Design the nest that holds one microplate, or a parked plate lid, on the deck of a pipetting robot. People put plates in by hand, gripping the long sides; the robot then expects each well within a few tenths of a millimetre.

- Plate footprint: 127.76 x 85.48 mm.
- The deck has two upright 5 mm pins, 84 mm apart on the centre line along the plate's length. They stand 7 mm above the deck and locate the nest, which must lift off for cleaning.
- Nests stand side by side at 158 mm pitch along the plate's length and 104 mm across it.
- A robot pressing on a tip rack pushes down with 58 N.
- Spills and daily wiping with 70 % alcohol are normal.

Eight go into each robot, 800 a year.

Location and easy loading pull against each other here. The nest is 128.4 x 86.1 mm, which leaves a plate about 0.3 mm on each side. To let a hand find that fit, the top 4.3 mm of the walls slope outward by 2.5 mm.

The block is acetal, 155 x 100 x 24 mm, so neighbours keep gaps of 3 and 4 mm. Acetal withstands alcohol and mills cleanly, and 800 a year from one open-topped shape suits milling.

Along the middle 96 mm of each long side the wall drops to 3 mm above the nest's floor, so that fingers reach the plate. Short posts near the ends still guide it. Round reliefs of 7 mm clear the plate's corners, which a cutter couldn't leave square.

The floor is 12 mm thick and carries the 58 N straight to the deck. Eight shallow grooves take small spills from under the plate. Two 5.2 mm holes with lead-ins drop over the pins with 0.2 mm of play. Right through the floor, these holes would cut 0.1 mm into the two middle grooves, and a spill would run down them onto the deck under the nest. So they are blind, 8 mm deep from below, which clears the 7 mm pins and leaves 4 mm of floor above them, or 3 mm under the grooves' edges.

The part in CadQuery (millimetres):

```python
"""Plate holder."""

import math
import cadquery as cq

STEEP = 60
HOLDER, PLATE_NEST, HOLDER_FLOOR = (100, 155, 24), (86.1, 128.4), 12  # ANSI/SLAS microplate 85.48 x 127.76
HOLDER_WALL, HOLDER_POSTS, HOLDER_NOTCH, HOLDER_LEAD_IN = 67, (48, 58), 6, 2.5  # the end walls' length; where the side posts begin and end
HOLDER_PIN_PITCH = 84
HOLDER_PIN_DEPTH = 8  # clears the pins, which stand 7 mm above the deck, and keeps the floor closed to spills
PIN_D = 5

width, length, top = HOLDER
nest_x, nest_y = PLATE_NEST
low = top - HOLDER_LEAD_IN / math.tan(math.radians(STEEP / 2))

body = cq.Workplane("XY").rect(width, length).extrude(top).edges("|Z").fillet(4)

floor = cq.Workplane("XY", origin=(0, 0, HOLDER_FLOOR))
body = body.cut(floor.rect(nest_x, nest_y).extrude(top - HOLDER_FLOOR))
body = body.cut(floor.rarray(nest_x - 3, nest_y - 3, 2, 2).circle(7 / 2).extrude(top - HOLDER_FLOOR))  # corner reliefs
body = body.cut(
    cq.Workplane("XY", origin=(0, 0, HOLDER_FLOOR + 3))
    .rect(width, 2 * HOLDER_POSTS[0])
    .extrude(top - HOLDER_FLOOR - 3)
)

# notches between the end walls and the side posts
body = body.cut(
    cq.Workplane("XY", origin=(0, 0, top))
    .rarray(width, length, 2, 2)
    .box(width - HOLDER_WALL, length - 2 * HOLDER_POSTS[1], 2 * HOLDER_NOTCH)
)

# lead-ins
for half, plane, reach in ((nest_x / 2, "XZ", nest_y / 2), (nest_y / 2, "YZ", nest_x / 2)):
    body = body.cut(
        cq.Workplane(plane)
        .polyline([(-half, low), (half, low), (half + HOLDER_LEAD_IN, top), (-half - HOLDER_LEAD_IN, top)])
        .close()
        .extrude(reach, both=True)
    )

# ribbed floor
body = body.cut(
    cq.Workplane("XY", origin=(0, 0, HOLDER_FLOOR - 1))
    .rarray(8.5, 1, 8, 1)
    .slot2D(112, 3.5, 90)
    .extrude(1)
)

# blind, from below
result = (
    body.faces("<Z")
    .workplane(origin=(0, 0, 0))
    .pushPoints([(0, -HOLDER_PIN_PITCH / 2), (0, HOLDER_PIN_PITCH / 2)])
    .cskHole(PIN_D + 0.2, PIN_D + 0.8, 90, depth=HOLDER_PIN_DEPTH)
)
```
